Wanted: one folding blade for a drone's two-blade propeller that turns anticlockwise seen from above.

Datum: the blade's pivot, on the hub's seat; the rotor axis is 10.2 mm away.

- Pivot: a 4 mm post. A cap closes 4.6 mm above the seat.
- The hub's central block starts 6.3 mm from the pivot; the blade swings past it, about 93° each way.
- Next rotor's axis: 218 mm away, with an equal propeller. Keep at least 15 mm between discs.
- The motor housing's top lies 12.2 mm below the seat, out to 23 mm from the rotor axis.
- Lift at 4,170 rpm: 0.65 N a blade. Power in hover must be low, so use the span there is.
- It must survive striking grass or a hand, and be cheap to replace.
- 0 to 40 °C, sunlight.
- 400,000 a year.

Polypropylene bends and springs back in a strike, and it moulds cheaply in thin sections. It must be an impact copolymer with a UV stabiliser: plain polypropylene turns brittle in sunlight, and the homopolymer also near 0 °C.

The tip lies about 89 mm from the pivot, so the propeller is 199 mm across and leaves 19 mm to its neighbour. The chord, seen from above, narrows from 23 mm near the root to 12 mm at the tip. The pitch falls from about 24° to 16°, because the tip meets the air faster. Thickness goes from 1.8 to 0.9 mm. At 30 mm from the pivot the lift bends it with about 0.65 N x 30 mm = 20 N mm; on 21 x 1.4² / 6 = 7 mm³ that is some 3 MPa.

The leading edge lies high and the trailing edge low. The lowest point, 7.6 mm under the seat, clears the housing by 4.6 mm.

The eye is 4.4 mm thick, so it keeps 0.2 mm of play under the cap, and its 6.1 mm radius passes the block. It is cored from below to avoid a thick lump. A 0.5 mm flat on its back takes the gate, so the vestige clears the hub.

The model, in CadQuery:

```python
"""Blade A."""

import math
import cadquery as cq

DRAFT = 0.8  # degrees, in the bore and the coring; the eye's outside leans 1.6, and the blade's thin edges and tip stand upright
PLAY = 0.1  # between mouldings that lie against each other
BLADE_POST_R = 2
EYE_R = 6.1
EYE_THICK = 4.4
GATE_FLAT = 0.5  # on the back of a blade's eye, under the cap: the gate's vestige stands clear of the hub
BLADE_ROOT = [
    (5.5, EYE_R - 0.15, 0.2 - EYE_R, EYE_THICK / 2, EYE_THICK / 2, EYE_THICK - 0.2, EYE_THICK - 0.2, 0),
    (9, 6.2, -9.0, 2.6, -0.2, 2.2, 3.3, 0.4),
    (12.5, 6.4, -12.3, 2.9, -3.6, 1.0, 2.5, 0.9),
    (16, 6.6, -16.4, 3.0, -7.3, 0.8, 1.8, 1.3),
]
BLADE_SPAN = [
    BLADE_ROOT[-1],
    (30, 7.3, -13.6, 3.1, -5.5, 0.7, 1.4, 1.2),
    (45, 8.0, -11.1, 3.2, -3.8, 0.6, 1.2, 1.1),
    (60, 7.7, -9.2, 3.3, -2.4, 0.6, 1.1, 0.9),
    (75, 6.9, -7.6, 3.4, -1.1, 0.6, 1.0, 0.7),
    (90, 5.7, -6.3, 3.5, 0.1, 0.6, 0.9, 0.5),
]
BLADE_TIP = [(0, -40), (30, -40), (88.2, -5.2, 5), (89.4, 0, 10), (88.2, 4.7, 5), (30, 40), (0, 40)]


def camber_line(row, lift=0):
    """Points of a blade section from the leading to the trailing edge: on its top (1), underside (-1) or midway (0)."""
    x, lead_y, trail_y, lead_z, trail_z, land, thick, camber = row
    points = []
    for t, fullness in ((0, 0), (0.1, 0.65), (0.3, 1), (0.6, 0.7), (1, 0)):
        z = lead_z + (trail_z - lead_z) * t + 4 * camber * t * (1 - t) + lift * (land + (thick - land) * fullness) / 2
        points.append(cq.Vector(x, lead_y + (trail_y - lead_y) * t, z))
    return points


def chord_curve(points):
    return cq.Edge.makeSpline(points, parameters=[0, 0.1, 0.3, 0.6, 1])


def aerofoil(row):
    top, under = camber_line(row, 1), camber_line(row, -1)
    return cq.Wire.assembleEdges(
        [chord_curve(top), cq.Edge.makeLine(top[-1], under[-1]), chord_curve(under), cq.Edge.makeLine(under[0], top[0])]
    )


def make_blade_a():
    """Turns anticlockwise seen from above: origin on the pivot at the eye's underside, 0.1 mm above the hub's seat (half the play), the span along +x, the leading edge at +y."""
    neck = BLADE_ROOT[0][0] + 0.1
    eye = (
        cq.Workplane("XY", origin=(0, 0, EYE_THICK / 2))
        .moveTo(0, -EYE_R)
        .lineTo(neck, -EYE_R)
        .lineTo(neck, EYE_R)
        .lineTo(0, EYE_R)
        .threePointArc((-EYE_R, 0), (0, -EYE_R))
        .close()
        .extrude(EYE_THICK / 2, both=True, taper=math.degrees(math.atan(0.06 / (EYE_THICK / 2))))
    )

    root = cq.Workplane(obj=cq.Solid.makeLoft([aerofoil(row) for row in BLADE_ROOT]))
    span = cq.Workplane(obj=cq.Solid.makeLoft([aerofoil(row) for row in BLADE_SPAN]))
    tip = cq.Workplane("XY").polyline([p[:2] for p in BLADE_TIP]).close().extrude(20, both=True)
    for x, y, radius in (p for p in BLADE_TIP if len(p) == 3):
        tip = tip.edges(cq.selectors.NearestToPointSelector((x, y, 0))).fillet(radius)

    bore = cq.Workplane("XY").circle(BLADE_POST_R + PLAY).extrude(EYE_THICK, taper=DRAFT)

    flat = GATE_FLAT - EYE_R
    gate = (
        cq.Workplane("XZ")
        .polyline([
            (-EYE_R - 1, 0),
            (flat + 0.06, 0),
            (flat, EYE_THICK / 2),
            (flat + 0.06, EYE_THICK),
            (-EYE_R - 1, EYE_THICK),
        ])
        .close()
        .extrude(EYE_R, both=True)
    )

    back = flat + 1.1
    coring = (
        cq.Workplane("XY")
        .circle(EYE_R - 1.3)
        .extrude(EYE_THICK - 1.5, taper=DRAFT)
        .intersect(
            cq.Workplane("XY")
            .center((back + EYE_R) / 2, 0)
            .rect(EYE_R - back, 2 * EYE_R)
            .extrude(EYE_THICK, taper=DRAFT)
        )
        .cut(cq.Workplane("XY", origin=(0, 0, -1)).circle(BLADE_POST_R + 1.4).extrude(EYE_THICK + 1, taper=-DRAFT))
    )

    return (
        eye.union(root)
        .union(span.intersect(tip))
        .cut(bore)
        .cut(gate)
        .cut(coring)  # the eye is cored from below
    )


result = make_blade_a()
```
